- Closes the round cable room at the back of a robot's elbow, and holds the rear end of a hose pipe that runs forward through the joint.
- The room's opening is 176 mm across; take its centre as datum. M4 threads lie at 94 mm radius at 0°, 45°, 135° and 180°, and at 45 mm each side, 86 below centre.
- The machined face round the opening reaches about 100 mm from the centre at the sides. An equipment face lies 110 mm above the centre and must stay clear.
- The pipe's bush passes through on the centre and is 63 mm across there. Outside the plate the bush has a 72 mm flange, which seals on the plate's outer face with a rubber gasket of its own. A clamping ring, 94 mm outside, holds the bush with four M4 screws on an 81 mm circle, at 45°.
- A rubber gasket lies under the plate. Dust and coolant must stay out.
- The elbow is moving mass. Fitters take the pipe out to change it.
- Yearly need: 1,500.

This is a flat lid with a bolted ring on it, so it can be flat sheet. I choose 3 mm 5052 aluminium, which weighs about a third of steel on a part the shoulder has to lift. It is laser-cut and powder-coated, with no bends and no machining.

The outline follows the opening at about 99 mm radius, which leaves an 11 mm band for the gasket at the sides. It widens at the bottom to take in the two lower screws, and ends 109 mm above centre, just under the equipment face. The six screw holes are 4.5 mm.

The centre hole is 64 mm, half a millimetre clear all round the bush. The clamping ring's screws are undone whenever the pipe comes out, and threads in soft 3 mm sheet would wear. Their four holes are therefore 5.4 mm, for press-in steel nuts.

The part in CadQuery (millimetres):

```python
"""Rear plate."""

import math
import cadquery as cq

CENTRE = ((0, 0),)


def sin(angle):
    return math.sin(math.radians(angle))


def cos(angle):
    return math.cos(math.radians(angle))


def polar(radius, angle, at=(0, 0)):
    return at[0] + radius * cos(angle), at[1] + radius * sin(angle)


def circle(d, count, first=0, at=(0, 0)):
    return tuple(polar(d / 2, first + 360 * k / count, at) for k in range(count))


CLINCH_HOLE = 5.4
REAR_PLATE_SCREWS = (*(polar(94, a) for a in (0, 45, 135, 180)), (-45, -86), (45, -86))
BORE_RING_SCREWS = circle(81, 4, 45)
REAR_PLATE = [(-58, -102, 4), (54, -102, 4), (99, -28, 95), (99, 41, 95), (55, 85, 30),
              (37, 109, 3), (-37, 109, 3), (-55, 85, 30), (-99, 41, 95), (-99, -28, 95)]

t = 3


def outline(points, thickness):
    """A polygon with round corners; a third number at a point is its own radius."""
    plate = cq.Workplane("XY").polyline([p[:2] for p in points]).close().extrude(thickness)
    for x, y, radius in points:
        corner = cq.selectors.NearestToPointSelector((x, y, thickness / 2))
        plate = plate.edges("|Z").edges(corner).fillet(radius)
    return plate


result = (
    outline(REAR_PLATE, t)
    .faces(">Z")
    .workplane(origin=(0, 0, 0))
    .pushPoints(REAR_PLATE_SCREWS)
    .hole(4.5)
    .pushPoints(CENTRE)
    .hole(64)
    .pushPoints(BORE_RING_SCREWS)
    .hole(CLINCH_HOLE)
)
```
